Each outlet of a socket column needs a front that forms a CEE 7/3 socket for CEE 7/4 and CEE 7/7 plugs, with the pin line turned 45°, and passes 54 N of push or pull into the column; 150,000 are made a year. Depths are from its face, positions from its centre: the column has a 45 mm opening and, 1.2 mm deep, side slots 2.1 mm wide that reach 25.2 mm out, and fronts follow at 43 mm. Behind, a contact carrier is screwed up at 32 mm deep, 17.5 mm above and below centre, with 2.9 mm screws; earth springs 5.4 mm wide have legs with outer faces 21.2 mm out and noses 14.5 mm out; and a sprung shutter, 26 by 6 mm with a 6.4 mm stem, slides 5.9 mm along the earth line before a plate at 27.9 mm. The plate has 6 mm holes in line with the screws and, toward the shutter, four stop blocks 3 by 1.5 mm and 0.55 mm high, with centres 22.2 mm apart along the pin line and 8.2 mm along the earth line. Live parts are close, so the piece must meet V-0.

One moulding in PC V0 does the work of face, well, shutter housing and screw posts.

The well is 39 mm across and 17.5 mm deep, with 5.5 mm holes at 19 mm centres. Four keys, with flats 33.5 mm apart and 7 mm grooves between them, guide the plug. They are hollowed from behind to keep the walls even.

Flanges 1.8 mm thick run in the column's slots and take the 54 N, half on each side. Earth slots 6.9 mm wide are formed by blades from behind, so the face stays whole. Props stand 0.1 mm outside the spring legs and stop them spreading.

Walls 1.3 mm thick enclose the shutter with 0.3 mm of side play. The two posts have 2.55 mm pilots, because a tighter hole cracks polycarbonate.

The model, in FreeCAD:

```python
"""Socket front."""

from math import atan2, copysign, cos, degrees, radians, sin, sqrt, tan

import FreeCAD as App
import Part
from FreeCAD import Vector

DRAFT = 0.6  # degrees, on hidden and guiding faces
LEAN = tan(radians(DRAFT))
SKIN = 2  # wall of covers and panels
RIB = 1.3  # inner walls and ribs
BOSS = 5.8
PC_PILOT = 2.55  # wider in polycarbonate, which a tight hole cracks
PROFILE_WALL = 1.2
OPENING = 45
SLOT_X, SLOT_W = 25.2, 2.1  # slots for the panels' flanges
TONGUE_X, TONGUE_Z = SLOT_X - 0.6, PROFILE_WALL + 0.1  # edge and front of those flanges
PITCH = 43
TURN = 45
WELL_D, WELL_DEEP, WELL_WALL, WELL_DRAFT = 39, 17.5, 1.5, 1
PINS, PIN_HOLE = 19, 5.5
KEY_FLATS, KEY_GROOVE, KEY_TOP, KEY_R, KEY_LEAD = 33.5, 7, 3.5, 1.2, 0.7  # the grooves also take the ends of a flat plug to EN 50075
POLE_X = PINS / 2 * cos(radians(TURN))
FLOOR_Z = WELL_DEEP + WELL_WALL
WINDOW_IN, WINDOW_OUT, WINDOW_W, WINDOW_TOP = 14.5, 21.3, 6.9, 2.5
POST_Y, POST_Z = 17.5, 32  # screw bosses of a front
WING_L = 26
WING_W = 6
STEM_W, STEM_END, SHUTTER_T, SHUTTER_TRAVEL = 6.4, -12, 7.3, 5.9
SHUTTER_Z = FLOOR_Z + 0.4 + SHUTTER_T
SHUTTER_SPRING = dict(wire=0.25, outer=3.2, active_coils=9, free_length=14.2, fitted_length=11.4)
SPRING_Y = -0.5
ROCK = 1.2
BLOCK_H = 0.55
PLATE_Z = SHUTTER_Z + ROCK
BLOCKS = (PINS + 3.2, WING_W + 2.2)  # between the plate's stop blocks
BACK_Z = 47.7
CLIP_T = 0.6
CLIP = [(20.9, BACK_Z + CLIP_T / 2), (20.9, 20.8), (14.6, 8.6), (17.3, 3.2)]  # heel, knee, nose and tip: 6 N on a plug's 32 mm, after a lead-in of 27 degrees

UP = Vector(0, 0, 1)
QUADRANTS = [(1, 1), (-1, 1), (-1, -1), (1, -1)]


def slant(shape, z):
    """Raise a shape to z and turn its x through the pin holes, its y through the earth tips."""
    return shape.rotated(Vector(), UP, -TURN).translated(Vector(0, 0, z))


def rect(length, width, x=0, y=0):
    """The corner points of a rectangle around (x, y), counterclockwise."""
    return [(x + i * length / 2, y + j * width / 2) for i, j in QUADRANTS]


def corners(points, r=0):
    """Corners (x, y, radius, start, end) of a right-angled outline around its points.

    Start and end are the directions, in degrees, that the two adjoining sides face.
    """
    ring = []
    for i, (x, y) in enumerate(points):
        x0, y0 = points[i - 1]
        x1, y1 = points[(i + 1) % len(points)]
        start = degrees(atan2(x0 - x, y - y0))
        bend = (x - x0) * (y1 - y) - (y - y0) * (x1 - x)
        ring.append((x, y, r, start, start + copysign(90, bend)))
    return ring


def unit(angle):
    return Vector(cos(radians(angle)), sin(radians(angle)), 0)


def corner_points(corner, inset, z):
    """Start, middle and end of a corner whose sides have moved inward."""
    x, y, r, start, end = corner
    centre = Vector(x, y, z)
    if r == 0 and end > start:  # a sharp outer corner
        return [centre - (unit(start) + unit(end)) * inset] * 3
    return [centre + unit(a) * (r - inset) for a in (start, (start + end) / 2, end)]


def cap(ring):
    edges = []
    for i, (start, middle, end) in enumerate(ring):
        last = ring[i - 1][2]
        if not last.isEqual(start, 1e-6):
            edges.append(Part.makeLine(last, start))
        if not start.isEqual(end, 1e-6):
            edges.append(Part.Arc(start, middle, end).toShape())
    return Part.Face(Part.Wire(edges))


def drafted(ring, height, draft):
    """A solid from z = 0 to height that narrows on the way, with cones at its inner corners."""
    base = [corner_points(c, 0, 0) for c in ring]
    tip = [corner_points(c, abs(height) * tan(radians(draft)), height) for c in ring]
    faces = [cap(base), cap(tip)]
    for i, (x, y, r, start, end) in enumerate(ring):
        if not tip[i][0].isEqual(tip[i][2], 1e-6):
            first = 0 if end > start else 2
            line = Part.makeLine(base[i][first], tip[i][first])
            faces.append(line.revolve(Vector(x, y, 0), UP, abs(end - start)))
        a, b = base[i - 1][2], base[i][0]
        if not a.isEqual(b, 1e-6):
            faces.append(Part.Face(Part.makePolygon([a, b, tip[i][0], tip[i - 1][2], a])))
    return Part.makeSolid(Part.makeShell(faces))


def panel(height):
    """A face plate from z = 0, with two flanges that run in the profile's slots."""
    width = OPENING - 0.4
    plate = Part.makeBox(width, height, SKIN, Vector(-width / 2, -height / 2, 0))
    plate = plate.makeChamfer(
        0.4, [e for e in plate.Edges if e.CenterOfMass.z < 0.01 and e.BoundBox.XLength > 1]
    )
    inner = (OPENING - 3.6) / 2
    flanges = [
        Part.makeBox(TONGUE_X - inner, height, SLOT_W - 0.3, Vector(x, -height / 2, TONGUE_Z))
        for x in (inner, -TONGUE_X)
    ]
    return plate.fuse(flanges).removeSplitter()


def earth_windows():
    """The slots through a well's floor and wall in which the earth clip's legs stand."""
    y = (WINDOW_IN + WINDOW_OUT) / 2
    return [
        slant(
            drafted(
                corners(rect(WINDOW_W, WINDOW_OUT - WINDOW_IN, 0, side * y)),
                WINDOW_TOP - FLOOR_Z,
                2.2,
            ),
            FLOOR_Z,
        )
        for side in (1, -1)
    ]


def key_hollows():
    """The well's wall follows the keys on its outside."""
    x = (KEY_FLATS + 2 * WELL_WALL + 7) / 2
    y = (KEY_GROOVE + 2 * WELL_WALL + 7) / 2
    return [
        slant(
            drafted(
                corners(rect(6, 6, i * x, j * y), 0.5),
                KEY_TOP + WELL_WALL - FLOOR_Z,
                WELL_DRAFT,
            ),
            FLOOR_Z,
        )
        for i, j in QUADRANTS
    ]


def shutter_chamber(wall):
    """The outline around the shutter's wings, stem and spring, counterclockwise."""
    wing = WING_L / 2 + 0.3 + wall
    stem = STEM_W / 2 + 0.3 + wall
    spring = SHUTTER_SPRING["outer"] / 2 + 0.2 + wall
    stem_y = STEM_END - 0.7 - wall
    wing_y0 = -WING_W / 2 - wall
    wing_y1 = WING_W / 2 + SHUTTER_TRAVEL + wall
    spring_y = SPRING_Y + SHUTTER_SPRING["fitted_length"] + wall
    return [
        (-stem, stem_y),
        (stem, stem_y),
        (stem, wing_y0),
        (wing, wing_y0),
        (wing, wing_y1),
        (spring, wing_y1),
        (spring, spring_y),
        (-spring, spring_y),
        (-spring, wing_y1),
        (-wing, wing_y1),
        (-wing, wing_y0),
        (-stem, wing_y0),
    ]


mouth = WELL_D / 2 + WELL_DEEP * tan(radians(WELL_DRAFT))
key = 10
posts = [(0, POST_Y), (0, -POST_Y)]

# a round well with a bay for each leg of the earth clip
well_r = mouth + WELL_WALL - 0.1
bay_x, bay_y = (WINDOW_W + 3) / 2, WINDOW_OUT + 1.5
meet_y = sqrt(well_r**2 - bay_x**2)
meet = degrees(atan2(meet_y, bay_x))
well = [
    (0, 0, well_r, -meet, meet),
    (bay_x, meet_y, 0, meet, 0),
    (bay_x, bay_y, 0, 0, 90),
    (-bay_x, bay_y, 0, 90, 180),
    (-bay_x, meet_y, 0, 180, 180 - meet),
    (0, 0, well_r, 180 - meet, 180 + meet),
    (-bay_x, -meet_y, 0, 180 + meet, 180),
    (-bay_x, -bay_y, 0, 180, 270),
    (bay_x, -bay_y, 0, 270, 360),
    (bay_x, -meet_y, 0, 360, 360 - meet),
]
front = (
    panel(PITCH - 0.1)
    .fuse(slant(drafted(well, FLOOR_Z - SKIN, WELL_DRAFT), SKIN))
    .cut(Part.makeCone(mouth, WELL_D / 2, WELL_DEEP))
    .removeSplitter()
)
rim = [e for e in front.Edges if isinstance(e.Curve, Part.Circle) and e.CenterOfMass.z < 0.01]
front = front.makeFillet(0.8, rim)

# they guide the plug
keys = []
for i, j in QUADRANTS:
    outline = rect(
        key - 2 * KEY_R,
        key - 2 * KEY_R,
        i * (KEY_FLATS + key) / 2,
        j * (KEY_GROOVE + key) / 2,
    )
    block = drafted(corners(outline, KEY_R), KEY_TOP - WELL_DEEP, WELL_DRAFT)
    lead = [e for e in block.Edges if e.CenterOfMass.z < KEY_TOP - WELL_DEEP + 0.01]
    block = slant(block.makeChamfer(KEY_LEAD, lead), WELL_DEEP)
    keys.append(block.common(Part.makeCylinder(mouth + 0.6, WELL_DEEP)))
front = front.fuse(keys).cut(key_hollows()).removeSplitter()

# props behind the earth clip's knees
props = [
    slant(
        drafted(
            corners(rect(WINDOW_W, 1.1, 0, side * (WINDOW_OUT + 0.55))),
            CLIP[1][1] + 3 - FLOOR_Z,
            DRAFT,
        ),
        FLOOR_Z,
    )
    for side in (1, -1)
]
walls = slant(drafted(corners(shutter_chamber(RIB)), PLATE_Z - 0.1 - FLOOR_Z, DRAFT), FLOOR_Z)
post_h = POST_Z - FLOOR_Z
bosses = [
    Part.makeCone(BOSS / 2, BOSS / 2 - post_h * LEAN, post_h, Vector(x, y, FLOOR_Z))
    for x, y in posts
]
front = front.fuse(props).fuse(walls).fuse(bosses).removeSplitter()

# the chamber widens toward the plate
depth = PLATE_Z - FLOOR_Z
sections = []
for wall, z in [(0, 0), (depth * LEAN, depth)]:
    points = [Vector(x, y, z) for x, y in shutter_chamber(wall)]
    sections.append(Part.makePolygon(points + points[:1]))
chamber = slant(Part.makeLoft(sections, True, True), FLOOR_Z)
# room for the plate's blocks
block_room = [
    slant(
        Part.makeBox(
            3.6,
            3,
            BLOCK_H + 0.2,
            Vector(i * BLOCKS[0] / 2 - 1.8, j * BLOCKS[1] / 2 - 1.5, -BLOCK_H - 0.2),
        ),
        PLATE_Z,
    )
    for i, j in QUADRANTS
]
# moulded holes that narrow downward
pilots = [
    Part.makeCone(PC_PILOT / 2 - post_h * LEAN, PC_PILOT / 2, post_h, Vector(x, y, FLOOR_Z))
    for x, y in posts
]
pin_holes = [
    Part.makeCylinder(PIN_HOLE / 2, POST_Z, Vector(x, -x, 0)) for x in (POLE_X, -POLE_X)
]
front = front.cut(chamber).cut(block_room).cut(pilots).cut(pin_holes).cut(earth_windows())

result = front.removeSplitter()
Part.show(result)
```
